Design the pinion for the third mesh of a servo's gear train. It is fixed in a wheel, and the two turn together on a pin. Heights are from the pinion's lower end.

- Pin: hardened, Ø2.00, fixed.
- End stops 4.35 mm apart, with 0.15 of float wanted.
- Its own wheel: a steel plate from 0 to 1.6 mm, with a broached hole of 13 grooves, Ø4.28 across their bottoms.
- Driven wheel: module 0.3, 47 teeth, 20°, shift −0.55, from 1.9 to 4.1 mm, centre distance 9 mm. The pinion's share of the backlash is 0.01 mm.
- At stall the tooth force is 152 N, for seconds; normal speed is up to 660 rpm.
- Play at the pin shows at the servo's output, so keep it small.

Yearly quantity: 50,000.

Sixty teeth fill the 9 mm centre distance, so this pinion has 13, shifted +0.55 to match its wheel. The shift also helps the weak place, the rim round the pin. The root circle is Ø3.48, which leaves 0.735 mm, or 1.1 tooth depths. Unshifted it would be 0.57.

The stall force gives 152 / (2.1 × 0.3) = 241 MPa before the form factor. With the thin rim I estimate about 850 MPa at the root, still to be tested, so it is case-hardened 16MnCr5 and stall is for seconds.

The teeth are hobbed over the full 4.2 mm. The lower 1.6 mm is then only Ø4.3 across, leaving stub teeth that key into the plate, 0.02 tight. The step above them stops the plate.

The bore is 2.01, just 0.01 over the pin. That is finer than hardening leaves it, so it is lapped after pressing.

The model, in FreeCAD:

```python
"""Hat pinion."""

import math
import FreeCAD as App
import Part
from FreeCAD import Vector

LEAD_IN = 0.3
MESH_3 = (0.3, 13, 47, 0.55, 0.025)
PRESSURE_ANGLE, PINION_THINNING = 20, 0.01  # the wheel takes the rest of the backlash
GEAR_BORE = 2.01  # hat and third gear set the backlash: hardened and pressed, they are lapped at the bench to a plug gauge
SMALL_CHAMFER = 0.2
HAT_TOP_T = 1.6
HAT_STUB_D = 4.3
HAT_PINION_L = 4.2


def polar(radius, angle):
    return Vector(radius * math.cos(angle), radius * math.sin(angle), 0)


def turned(points):
    """A solid of revolution about an upright axis, from its (radius, z) outline."""
    corners = [Vector(r, 0, z) for r, z in points]
    profile = Part.Face(Part.makePolygon(corners + corners[:1]))
    return profile.revolve(Vector(0, 0, 0), Vector(0, 0, 1), 360)


def pinion_of(mesh):
    """A gear is its module, teeth, shift and thinning."""
    return mesh[0], mesh[1], mesh[3], PINION_THINNING


def tip_d(gear):
    module, teeth, shift, _ = gear
    return module * (teeth + 2 + 2 * shift)


def root_d(gear):
    return tip_d(gear) - 4.5 * gear[0]


def half_tooth(gear, radius):
    """Half the angle that an involute tooth spans at that radius; below the base circle the flank is radial."""
    module, teeth, shift, thinning = gear
    alpha = math.radians(PRESSURE_ANGLE)
    there = math.acos(min(module * teeth / 2 * math.cos(alpha) / radius, 1))
    thick = module * (math.pi / 2 + 2 * shift * math.tan(alpha)) - thinning
    return thick / (module * teeth) + (math.tan(alpha) - alpha) - (math.tan(there) - there)


def toothed(gear, more=0.0):
    """The outline of a spur gear with round roots and a tooth on +x; more is stock on the tips."""
    module, teeth, *_ = gear
    top, bottom = tip_d(gear) / 2 + more, root_d(gear) / 2
    start = bottom + 0.35 * module
    flank = [(r, half_tooth(gear, r)) for r in (start + (top - start) * k / 5 for k in range(6))]
    pitch, foot, land = 2 * math.pi / teeth, flank[0][1], flank[-1][1]
    edges = []
    for mid in (k * pitch for k in range(teeth)):
        rising, falling = Part.BSplineCurve(), Part.BSplineCurve()
        rising.interpolate([polar(r, mid - a) for r, a in flank])
        falling.interpolate([polar(r, mid + a) for r, a in reversed(flank)])
        tip = Part.Arc(*(polar(top, mid + a) for a in (-land, 0, land)))
        root = Part.Arc(polar(start, mid + foot), polar(bottom, mid + pitch / 2), polar(start, mid + pitch - foot))
        edges += [curve.toShape() for curve in (rising, tip, falling, root)]
    return Part.Face(Part.Wire(edges))


def pinion_outline(gear, length, stub_d, stub_l):
    """The turned blank as (radius, z), stub end down; the stub's chamfer leads it into the wheel."""
    tip, stub = tip_d(gear) / 2, stub_d / 2
    return [(stub - LEAD_IN / 2, 0), (stub, LEAD_IN), (stub, stub_l), (tip, stub_l), (tip, length - SMALL_CHAMFER), (tip - SMALL_CHAMFER, length)]


gear, length, stub_d, stub_l, bore_d = pinion_of(MESH_3), HAT_PINION_L, HAT_STUB_D, HAT_TOP_T, GEAR_BORE
bore, edge = bore_d / 2, SMALL_CHAMFER

blank = turned([(bore, edge), (bore + edge, 0), *pinion_outline(gear, length, stub_d, stub_l), (bore + edge, length), (bore, length - edge)])
blank.rotate(Vector(0, 0, 0), Vector(0, 0, 1), 180 / gear[1])  # half a pitch: the seam falls in a tooth gap

result = toothed(gear, 0.01).extrude(Vector(0, 0, length)).common(blank)
Part.show(result)
```
